- Rear bodywork that gives a small tracked toy vehicle the look of a racing machine. Datum: deck surface, mid-plane, over the rear axle (y forward); mm.
- Sits on a flat deck 44 wide that starts at y −23. Two 2.9 mm tapping screws come up through the deck at x ±16, y 4.
- Tracks run at x 29 to 65 on both sides; their spikes reach 13 above the deck.
- A battery 28 wide and 15 high starts at y 34.
- Room: 51 above the deck, x ±75, back to y −75.
- A child may lean on a tip with 40 N.
- Printers have a 0.4 mm nozzle and lay one colour.
- Indoors, room temperature; 50 a year.

The tips must pass over the tracks, so the wing leaves the body 15.7 mm above the deck and rises outward to a span of 116 mm, with upright winglets to 40.2 mm.

A solid wing would be heavy and slow to print. This one is one section with open cells along y, cut off at 45° behind. Printed in PLA on that sloping face, the cells climb at 45° and need no support. The layers also run along the span, so a hand that bends a tip down doesn't pull them apart.

A tip's rear end lies 40 mm behind the foot, so 40 N there pulls on the two screws with 40 × 40 / 21 = 76 N together. Each screw therefore has an 8.4 mm boss with a hole 9 mm deep. A lip on each side reaches 3 mm down over the hull and takes side knocks off the screws. Both lips run back to the sloping face, so that they start on the bed. If they ended square at y −4, their rear ends would start printing in mid-air, 7 mm above it.

For looks there is a 21 mm nozzle in the middle. Two dovetail rails run along the top.

The model, in build123d:

```python
"""Wing. It stands on its rear face."""

from math import cos, radians, tan
from build123d import *

PUSH_FIT = 0.2
LEAD_IN, SMALL_LEAD_IN = 0.5, 0.3
HULL_HALF = 22
COLUMN_D = 8.4
BODY_HALF = 26.5
WING_FOOT_Y = -17.3
WING_RAKE = 45
WING_FRONT_Y = 18.3
WING_SWEEP, WING_SWEEP_FROM = 27, 28
WING_NOSE_R = 0.4
WING_ROOT_CHORD, WING_TIP_CHORD, CHEEK_CHORD = 52, 38, 56  # along y
WING_OUTLINE = ((0, 0, 0), (BODY_HALF, 0, 0), (BODY_HALF, 15.7, 4), (58, 21.6, 3), (58, 40.2, 3), (43, 40.2, 0.6), (43, 38.8, 0.6),
                (55.8, 36.2, 2), (55.8, 30, 0), (32, 25.2, 40), (0, 25.2, 0))
UPPER_CELL = ((14.3, 13, 0), (22, 13, 0), (26, 17.6, 4), (55.8, 23, 1.5), (55.8, 27.8, 0), (14.3, 20.6, 5))
LOWER_CELL = ((6, 2.2, 0), (24.5, 2.2, 0), (24.5, 10.6, 0), (6, 10.6, 0))
LOWER_CELL_R = 1.8  # at the nozzle's foot
NOZZLE_Z, NOZZLE_R, NOZZLE_BORE_R, NOZZLE_MOUTH = 14.6, 14.2, 10.5, 1
NOZZLE_SLOT = (-8, 22, 1.8)  # y, length, height
WING_HOLE_X, WING_HOLE_Z, WING_HOLE_D = 14.3, 22.6, 2.1
CHEEK_H = 13
RAIL_X, RAIL_TOP = 20.5, 32.7
RAIL = ((1.5, 24.5), (1.2, 28.5), (2.7, 31.3), (2.7, RAIL_TOP))  # half width, height
RAIL_REAR_Y, RAIL_FRONT_Y, RAIL_NOSE = -30, 1, 2
RAIL_NOTCH = (-15.5, 15, 0.4)  # y, length, depth
SADDLE_H, SADDLE_FROM = 3, -18  # from behind the rear face, which cuts it off, so that it starts on the bed
WING_SCREW_X, WING_SCREW_Y = 16, 4
PILOT_29 = 2.3
FROM_BELOW = (Align.CENTER, Align.CENTER, Align.MIN)
SIDES = (-1, 1)


def outline(points):
    """A polygon of (x, y) or (x, y, corner radius)."""
    with BuildSketch(mode=Mode.PRIVATE) as sketch:
        with BuildLine():
            Polyline(*[p[:2] for p in points], close=True)
        make_face()
        for x, y, radius in (p for p in points if len(p) > 2 and p[2]):
            fillet(sketch.vertices().sort_by_distance((x, y, 0))[0], radius)
    face = sketch.face()
    return face if face.normal_at().Z > 0 else -face


def turned(points, arc=360):
    """A body of revolution about Z, from its half section of (radius, z)."""
    with BuildPart(mode=Mode.PRIVATE) as body:
        revolve(Plane.XZ * outline(points), Axis.Z, arc)
    return body.part


def bore(diameter, depth, lead=SMALL_LEAD_IN):
    """A hole down from z = 0 with a lead-in."""
    return turned([(0, 0), (diameter / 2 + lead, 0), (diameter / 2, -lead), (diameter / 2, -depth), (0, -depth)])


def facing_down(x, y, z):
    return Location((x, y, z), (0, 180, 0))


WING_SCREWS = [(s * WING_SCREW_X, WING_SCREW_Y) for s in SIDES]


def raked(y, x=0, sweep=0):
    """A plane parallel to the wing's rear face that meets the deck at y, swept back from x outward; its normal points forward."""
    return Plane((x, y, 0), z_dir=(tan(radians(sweep)), 1, tan(radians(WING_RAKE))))


def wing_body():
    """One section along y, cut off on a slope at both ends. Its origin lies on the deck, over the rear axle."""
    reach = 70
    with BuildPart(mode=Mode.PRIVATE) as wing:
        with BuildSketch(Plane.XZ.offset(-WING_FRONT_Y)) as section:
            add(outline(WING_OUTLINE))
            add(outline(LOWER_CELL), mode=Mode.SUBTRACT)
            with Locations((0, NOZZLE_Z)):
                Circle(NOZZLE_R)
                Circle(NOZZLE_BORE_R, mode=Mode.SUBTRACT)
            fillet(section.vertices().sort_by_distance((LOWER_CELL[0][0], LOWER_CELL[0][1], 0))[0], LOWER_CELL_R)
            add(outline(UPPER_CELL), mode=Mode.SUBTRACT)
            with Locations((WING_HOLE_X, WING_HOLE_Z)):
                Circle(WING_HOLE_D / 2, mode=Mode.SUBTRACT)
            split(bisect_by=Plane.YZ)
        extrude(amount=WING_FRONT_Y + reach)
        split(bisect_by=raked(WING_FOOT_Y + WING_ROOT_CHORD, WING_SWEEP_FROM, WING_SWEEP), keep=Keep.BOTTOM)
        # the winglet's lip is as short as the tip
        with BuildPart(mode=Mode.SUBTRACT):
            with Locations((RAIL_X, 0, RAIL_TOP)):
                Box(reach, 2 * reach, reach, align=(Align.MIN, Align.CENTER, Align.MIN))
            split(bisect_by=raked(WING_FOOT_Y + WING_TIP_CHORD))
        # rounded leading edges
        fillet(wing.faces().filter_by(raked(0, 0, WING_SWEEP)).edges().sort_by(SortBy.LENGTH)[-3:], WING_NOSE_R)
        # cheek that runs on forward beside the battery, and the saddle that straddles the hull and backs it
        cheek_y = WING_FOOT_Y + CHEEK_CHORD
        with BuildSketch(Plane.YZ.offset(BODY_HALF)):
            add(outline([(WING_FRONT_Y, 0), (cheek_y, 0), (cheek_y - CHEEK_H * tan(radians(WING_RAKE)), CHEEK_H, 1.5), (WING_FRONT_Y, CHEEK_H)]))
        extrude(amount=LOWER_CELL[1][0] - BODY_HALF)
        saddle_x = HULL_HALF + PUSH_FIT
        saddle = outline([(saddle_x, 0), (saddle_x, LEAD_IN - SADDLE_H), (saddle_x + LEAD_IN, -SADDLE_H), (BODY_HALF, -SADDLE_H), (BODY_HALF, 0)])
        extrude(Plane.XZ.offset(-cheek_y) * saddle, cheek_y - SADDLE_FROM)
        # dovetail rail with a notch
        with BuildPart():
            rail = outline([(RAIL_X + w, z) for w, z in RAIL] + [(RAIL_X - w, z) for w, z in reversed(RAIL)])
            extrude(Plane.XZ.offset(-RAIL_FRONT_Y) * rail, reach)
            split(bisect_by=Plane((0, RAIL_REAR_Y, RAIL_TOP), z_dir=(0, 1, -1)))
            split(bisect_by=Plane((0, RAIL_FRONT_Y - RAIL_NOSE, RAIL_TOP), z_dir=(0, -1, -1)))
            with Locations(*[(RAIL_X + s * RAIL[-1][0], RAIL_NOTCH[0], RAIL_TOP) for s in SIDES]):
                Box(2 * RAIL_NOTCH[2], RAIL_NOTCH[1], 4, mode=Mode.SUBTRACT)
        # slot in the nozzle's wall
        with BuildSketch(Plane.YZ):
            with Locations((NOZZLE_SLOT[0], NOZZLE_Z)):
                SlotOverall(*NOZZLE_SLOT[1:])
        extrude(amount=NOZZLE_BORE_R + 1.5, mode=Mode.SUBTRACT)
        # boss for a screw from inside the hull
        with Locations((*WING_SCREWS[1], 0)):
            Cylinder(COLUMN_D / 2, LOWER_CELL[2][1], align=FROM_BELOW)
        with Locations(facing_down(*WING_SCREWS[1], 0)):
            add(bore(PILOT_29, 9), mode=Mode.SUBTRACT)
        mirror(about=Plane.YZ)
        split(bisect_by=raked(WING_FOOT_Y))
        # flared mouth of the nozzle
        slope = 1 / cos(radians(WING_RAKE))
        mouth_y = WING_FOOT_Y - NOZZLE_Z * tan(radians(WING_RAKE))
        for along, radius in ((0, NOZZLE_BORE_R + NOZZLE_MOUTH), (3 * NOZZLE_MOUTH, NOZZLE_BORE_R - NOZZLE_MOUTH / 2)):
            with BuildSketch(Plane((0, mouth_y + along, NOZZLE_Z), x_dir=(1, 0, 0), z_dir=raked(0).z_dir)):
                Ellipse(radius, radius * slope)
        loft(mode=Mode.SUBTRACT)
    return wing.part


WING_FACE = Location((0, WING_FOOT_Y, 0), (WING_RAKE - 90, 0, 0))

body = wing_body()
with BuildPart() as wing:
    with Locations(WING_FACE.inverse()):
        add(body)

result = wing.part
```
